Please design the face of a small camera head: it carries the camera and its window and closes the body behind. Measure along the lens's axis, forward from the tilt axis.

The body ends at 7.7. It is 17.5 × 17.8 with 2.95 corner chamfers and 1.25 walls, open to the front.

The camera module has a 6.0 barrel, 2.5 long, whose front shoulder sits at 7.7. Its 3.6 tip reaches 8.6. Behind the barrel is an 8 × 8 × 2 body that must sit square, or the picture tilts.

In front go a clear disc, 14.6 × 0.5, and a trim ring, 14.6 outside, 12.7 inside and 1.05 thick. The disc must not touch the lens.

The whole head weighs under 4 g and sees 10 g, so 0.4 N at most, plus bumps on the nose. Air is dry, 0–40 °C. Yearly need: 200,000.

Every neighbour is located from this one piece, so I want a single rigid moulding, in ABS that glues well to the body.

A 1.2 mm flange closes the body. Behind it an eight-sided spigot enters 1.5 mm with 0.12 mm a side, which centres the face and stops it turning. A round socket, 6.2 mm inside, takes the camera's barrel. Two walls beside the 8 mm sensor body, less than 0.1 mm clear, keep the picture level.

In front a 17 mm barrel holds the window on a ledge at 9.6 mm, 1.0 mm ahead of the lens tip. The seat is 14.8 mm, leaving 0.2 mm on the diameter for glue. The barrel ends at 11.2 mm, and the trim ring lies 0.05 mm below that, so the rim takes the bump.

The flange's corners slope into the barrel. The mould parts at the flange's back and pulls straight along the lens.

The model, in CadQuery:

```python
"""Camera front. Built along z, which becomes the lens's axis; z = 0 is the camera's tilt axis."""

import math
import cadquery as cq

SIDES = (-1, 1)
DRAFT = 0.6  # degrees, on the two walls beside the sensor
ABS_WALL = 1
HEAD_WALL = 1.25
HEAD_HALF_W, HEAD_R, HEAD_FLAT, HEAD_FRONT = 8.75, 8.9, 5.8, 7.7
FLANGE_T, FLANGE_CORNER, BARREL_D, BARREL_END = 1.2, 5, 17, 11.2
BEZEL_D = 14.8
BEZEL_BORE = 12.7
WINDOW_SEAT = 9.6
GLUE_PLAY = 0.2  # on the diameter of glued seats
SENSOR_W = 8
LENS_D = 6
LENS_L = 2.5
LENS_TIP_D = 3.6
POCKET_PLAY, LENS_RING_D, LENS_RING_H = 0.08, 5.4, 0.4


def turned(profile):
    """A profile of (radius, z) corners, revolved about the z axis."""
    return cq.Workplane("XZ").polyline(profile).close().revolve(360, (0, 0), (0, 1))


def head_octagon(inset):
    w, h, cut = HEAD_HALF_W - inset, HEAD_R - inset, HEAD_HALF_W - HEAD_FLAT - 0.6 * inset
    return [(w, h - cut), (w - cut, h), (cut - w, h), (-w, h - cut),
            (-w, cut - h), (cut - w, -h), (w - cut, -h), (w, cut - h)]


face = HEAD_FRONT + FLANGE_T
front = (
    cq.Workplane("XY", origin=(0, 0, HEAD_FRONT))
    .rect(2 * HEAD_HALF_W, 2 * HEAD_R)
    .extrude(FLANGE_T)
    .edges("|Z")
    .fillet(FLANGE_CORNER)
)
front = front.intersect(turned([(0, HEAD_FRONT), (BARREL_D / 2 + 3, HEAD_FRONT), (BARREL_D / 2 + 0.4, face), (0, face)]))  # its corners blend into the barrel
seat = BEZEL_D / 2
front = front.union(turned([(BEZEL_BORE / 2, face), (BARREL_D / 2, face), (BARREL_D / 2 - 0.03, BARREL_END - 0.2), (BARREL_D / 2 - 0.2, BARREL_END), (seat + 0.3, BARREL_END),
                            (seat, BARREL_END - 0.3), (seat, WINDOW_SEAT), (BEZEL_BORE / 2, WINDOW_SEAT)]))

# spigot into the housing
spigot = (
    cq.Workplane("XY", origin=(0, 0, HEAD_FRONT))
    .polyline(head_octagon(HEAD_WALL + 0.12)).close()
    .polyline(head_octagon(HEAD_WALL + ABS_WALL + 0.15)).close()
    .extrude(-1.5)
)
front = front.union(spigot)

r = (LENS_D + GLUE_PLAY) / 2
w = SENSOR_W / 2 + POCKET_PLAY
front = front.union(turned([(r, HEAD_FRONT), (r, HEAD_FRONT - 2), (r + 0.3, HEAD_FRONT - 2.3), (r + 1.2, HEAD_FRONT - 2.3), (r + 1.2, HEAD_FRONT)]))  # the module's socket

wall_l, wall_t, wall_h = 2 * w - 1, HEAD_WALL + 0.04, LENS_L + 1
d = wall_h * math.tan(math.radians(DRAFT))
for s in SIDES:  # two walls hold the sensor's square body level
    wall = (
        cq.Workplane("XY", origin=(0, s * (w - 0.04 + wall_t / 2), HEAD_FRONT))
        .rect(wall_l, wall_t)
        .workplane(offset=-wall_h)
        .rect(wall_l - 2 * d, wall_t - 2 * d)
        .loft(ruled=True)
    )
    front = front.union(wall)

ring = cq.Workplane("XY", origin=(0, 0, face)).circle(LENS_RING_D / 2).extrude(LENS_RING_H, taper=20)
bore = cq.Workplane("XY", origin=(0, 0, HEAD_FRONT)).circle(LENS_TIP_D / 2 + GLUE_PLAY).extrude(FLANGE_T + LENS_RING_H)
front = front.union(ring).cut(bore)

result = front
```
